Rainwater collects at the lowest point of a charging inlet and has to be led into a hose of 8 mm bore that runs straight back, away from the body panel.

The outlet faces down. Datum is the faces of two 7.7 mm bosses, 35 mm apart across the inlet, for 2.6 x 10 thread-forming screws. Between them, 2 mm above the datum, is a port with a window of 19.6 x 5.6 mm, and on it a sponge frame of 26 x 12, 3 mm thick, to be squeezed by about a third. The flange's back is 12.7 mm in front of the screws' line, and its edge hides anything up to 19 mm below the datum.

Dirt comes with the water, so keep 4 mm clear throughout. Somebody will pull the hose sideways with 50 N. 10,000 a year, outdoors.

Water must turn a right angle within 19 mm, so plate, elbow and spigot are one PC-ABS V0 moulding. Two cores meet inside: one forms the inlet hole, tapering from 4.5 to 4.3 mm, and a slide forms the spigot's wider bore. Two jaws release the barb.

The spigot lies 7.9 mm below the datum, so the piece reaches 12.4 mm. It is 8.2 mm outside, with a 9 mm barb and a 7.4 mm tip to start the hose.

At its root the wall is 1.5 mm all round. A pull of 50 N at 17.5 mm on a section modulus of 45 mm³ makes 19 MPa. A 2.5 mm web ties the spigot to the plate.

The plate is 3.2 mm thick and seats on the bosses, which sets the sponge at 2 mm. Two tabs reach into the window to carry the sponge and centre the elbow.

The part in FreeCAD (millimetres):

```python
"""Drain elbow, drawn upside down: z = 0 is the datum midway between the screws, +z points down and +y back along the hose."""

import math

import FreeCAD as App
import Part
from FreeCAD import Vector

DRAFT = 1
BORE_DRAFT = 0.55
WALL = 2.5
DRAIN_PORT = (26, 12, 35)
PORT_WALL = 3.2
TAB_T = 1.5
TAB_L = 4
PLATE_HOLE = 3
DRAIN_EAR_D, DRAIN_PLATE, DRAIN_T, ELBOW_W = 10, (18, 18), 3.2, 9
SPIGOT_D, SPIGOT_BORE, SPIGOT_L, SPIGOT_OUT, DRAIN_BORE = 8.2, 5.6, 23, 7.9, 4.5
BARB_D, BARB_L, BARB_LAND, BARB_TIP = 9, 7, 2, 7.4


def rectangle(x, width, height, z):
    """Rectangular wire centred on (x, 0)."""
    a, b = width / 2, height / 2
    points = [Vector(x - a, -b, z), Vector(x + a, -b, z), Vector(x + a, b, z), Vector(x - a, b, z)]
    return Part.makePolygon(points + points[:1])


def port_tabs(width, height):
    """Two tabs that carry a gasket and centre its plate in the window."""
    pitch = width - 2 * PORT_WALL - TAB_T - 0.4
    tab_w = height - 2 * PORT_WALL - 0.6
    inset = TAB_L * math.tan(math.radians(DRAFT))
    tabs = []
    for x in (-pitch / 2, pitch / 2):
        root = rectangle(x, TAB_T, tab_w, 0)
        tip = rectangle(x, TAB_T - 2 * inset, tab_w - 2 * inset, -TAB_L)
        tabs.append(Part.makeLoft([root, tip], True, True))
    return tabs


def spigot_bore():
    return Part.makeCone(SPIGOT_BORE / 2 - 0.25, SPIGOT_BORE / 2, SPIGOT_L + WALL,
                         Vector(0, -WALL, SPIGOT_OUT), Vector(0, 1, 0))


half = ELBOW_W / 2
end = (DRAIN_PORT[2] + DRAIN_EAR_D) / 2
w, h = DRAIN_PLATE[0] / 2, DRAIN_PLATE[1] / 2


def plate_outline(z, inset):
    """Plate outline with rounded ears, moved inward by inset."""
    slope = math.atan2(h - half, end - w)
    turn = math.pi / 2 - slope
    r = DRAIN_EAR_D / 2
    cx, cy = end - r, half - r * math.tan(turn / 2)
    corner_x, corner_y = w - inset * math.tan(slope / 2), h - inset
    r -= inset
    points = [(corner_x, -corner_y)]
    points += [(cx + r * math.cos(a), -cy + r * math.sin(a)) for a in (-turn, -turn / 2, 0)]
    points += [(cx + r * math.cos(a), cy + r * math.sin(a)) for a in (0, turn / 2, turn)]
    points += [(corner_x, corner_y)]
    edges = []
    for s in (1, -1):
        p = [Vector(s * x, s * y, z) for x, y in points]
        p.append(Vector(-s * corner_x, s * corner_y, z))
        edges += [
            Part.LineSegment(p[0], p[1]).toShape(),
            Part.Arc(p[1], p[2], p[3]).toShape(),
            Part.LineSegment(p[3], p[4]).toShape(),
            Part.Arc(p[4], p[5], p[6]).toShape(),
            Part.LineSegment(p[6], p[7]).toShape(),
            Part.LineSegment(p[7], p[8]).toShape(),
        ]
    return Part.Wire(edges)


slant = math.tan(math.radians(DRAFT))
elbow = Part.makeLoft([plate_outline(0, 0), plate_outline(DRAIN_T, DRAIN_T * slant)], True, True)
elbow = elbow.makeFillet(0.5, [e for e in elbow.Edges if e.CenterOfMass.z > DRAIN_T - 0.01])
for x in (-DRAIN_PORT[2] / 2, DRAIN_PORT[2] / 2):
    elbow = elbow.cut(Part.makeCylinder(PLATE_HOLE / 2, DRAIN_T + 2, Vector(x, 0, -1)))

top = SPIGOT_OUT + half
start = -half - 1
body = Part.Face(Part.makePolygon([
    Vector(-half, start, top), Vector(half, start, top),
    Vector(half + 0.2, start, 1), Vector(-half - 0.2, start, 1),
    Vector(-half, start, top),
])).extrude(Vector(0, ELBOW_W + 1, 0))
body = body.makeFillet(half - 0.2, [
    e for e in body.Edges
    if e.CenterOfMass.z > top - 0.01 and abs(e.CenterOfMass.x) > half - 0.01
])
# closed end
body = body.cut(Part.Face(Part.makePolygon([
    Vector(-10, -half - DRAIN_T * slant, 0), Vector(-10, -half + 10 * slant, DRAIN_T + 10),
    Vector(-10, start - 1, DRAIN_T + 10), Vector(-10, start - 1, 0),
    Vector(-10, -half - DRAIN_T * slant, 0),
])).extrude(Vector(20, 0, 0)))

# barbed spigot for a hose of 8 bore
barb = SPIGOT_L - BARB_L
profile = [(0, half), (SPIGOT_D / 2, half), (SPIGOT_D / 2, barb - 0.2), (BARB_D / 2, barb),
           (BARB_D / 2, barb + BARB_LAND), (BARB_TIP / 2, SPIGOT_L), (0, SPIGOT_L), (0, half)]
spigot = Part.Face(Part.makePolygon([Vector(x, y, SPIGOT_OUT) for x, y in profile]))
spigot = spigot.revolve(Vector(0, 0, SPIGOT_OUT), Vector(0, 1, 0), 360)

# web to the plate
web = Part.makeBox(WALL, h - 0.6, SPIGOT_OUT - 1, Vector(-WALL / 2, 0, 1))

elbow = elbow.fuse(body).removeSplitter()
elbow = elbow.fuse(spigot).removeSplitter()
elbow = elbow.fuse(web).removeSplitter()
elbow = elbow.cut(spigot_bore())
elbow = elbow.cut(Part.makeCone(
    DRAIN_BORE / 2, DRAIN_BORE / 2 - SPIGOT_OUT * math.tan(math.radians(BORE_DRAFT)), SPIGOT_OUT))
elbow = elbow.multiFuse(port_tabs(*DRAIN_PORT[:2])).removeSplitter()

result = elbow
Part.show(result)
```
